The ball screw in each platform leg is held axially at its foot. Design the body that holds its bearings, between the drive plate and the leg's barrel.

Heights count from the drive plate's top, which has a 40 mm bore for centring. Two angular-contact bearings, 12 × 32 × 10, fill heights 2 to 22. Their lock nut, 21 across, turns between −6 and 2. A cover clamps them from above: its nose fits a 32 bore, its flange is 49.8 across with its underside at 43.8, and four M4 screws on a 40 circle hold it. It must never bottom before the bearings are clamped. The barrel, 64 square, sits at height 48. Four M6 screws on a 48 square run from the plate right through into it. The motor's flank is 69 from the axis.

The screw pushes down with 9,500 N at peak. Indoor use, 240 a year.

Push goes from the bearings' outer rings into a shoulder, so I start there. The 32 bore stops 2 above the foot and a 27 throat runs on below. That leaves a ring of π/4 × (32² − 27²) = 232 mm², and 9,500 / 232 = 41 MPa, which 6061 carries easily. The throat clears the lock nut by 3 all round.

A 3 mm spigot of 39.96 centres the housing in the drive plate. At the top a recess, 50.5 across and 5 deep, takes the cover's flange. Its floor lies at 43, which leaves 0.8 under the flange, so the cover always clamps the bearings first. The M4 threads stand in that floor.

The body is 66 square, just over the barrel's 64, with 6.6 holes through its corners for the long screws. It is milled and bored in two set-ups and anodised black.

CAD program (build123d, mm):

```python
"""Bearing housing."""

import math
from build123d import *

HOUSING_W, HOUSING_H, HOUSING_R = 66, 48, 6
HOUSING_PILOT, HOUSING_STEP, HOUSING_THROAT = (40, 3), 2, 27
FIXED_OD = 32
COVER_PCD = 40
COVER_TAP = 11
COVER_ROOM, COVER_SINK = 50.5, 5  # the cover's flange lies in a recess of the housing
TIE = 48
LEAD_IN = 0.5
PILOT_PLAY = 0.04
COARSE = {3: 0.5, 4: 0.7, 5: 0.8, 6: 1, 8: 1.25, 10: 1.5, 20: 2.5}
CLEAR = {3: 3.4, 4: 4.5, 5: 5.5, 6: 6.6, 10: 11}
UP = (Align.CENTER, Align.CENTER, Align.MIN)
DOWN = (Align.CENTER, Align.CENTER, Align.MAX)
FLIP = Rot(180, 0, 0)
COVER_SCREWS = COVER_PCD / math.sqrt(2)


def hole(d, depth, lead_in=0.0):
    """A hole down from the current places, with a chamfer at its mouth."""
    Cylinder(d / 2, depth, align=DOWN, mode=Mode.SUBTRACT)
    if lead_in:
        Cone(d / 2, d / 2 + lead_in, lead_in, align=DOWN, mode=Mode.SUBTRACT)


def tapped(d, depth):
    """A blind coarse thread; its core runs two pitches deeper."""
    hole(d, depth)
    hole(d - COARSE[d], depth + 2 * COARSE[d])


def spigot(d, height):
    """A pilot that stands on the current places, with its lead-in."""
    Cylinder(d / 2, height - LEAD_IN, align=UP)
    with Locations((0, 0, height - LEAD_IN)):
        Cone(d / 2, d / 2 - LEAD_IN, LEAD_IN, align=UP)


with BuildPart() as housing:
    with BuildSketch():
        RectangleRounded(HOUSING_W, HOUSING_W, HOUSING_R)
    extrude(amount=HOUSING_H)
    with Locations(FLIP):
        spigot(HOUSING_PILOT[0] - PILOT_PLAY, HOUSING_PILOT[1])
    with Locations((0, 0, HOUSING_H)):
        hole(HOUSING_THROAT, HOUSING_H + HOUSING_PILOT[1])
        with GridLocations(TIE, TIE, 2, 2):
            hole(CLEAR[6], HOUSING_H)
        hole(COVER_ROOM, COVER_SINK)
    with Locations((0, 0, HOUSING_H - COVER_SINK)):
        hole(FIXED_OD, HOUSING_H - COVER_SINK - HOUSING_STEP, LEAD_IN)
        with GridLocations(COVER_SCREWS, COVER_SCREWS, 2, 2):
            tapped(4, COVER_TAP)

result = housing.part
```
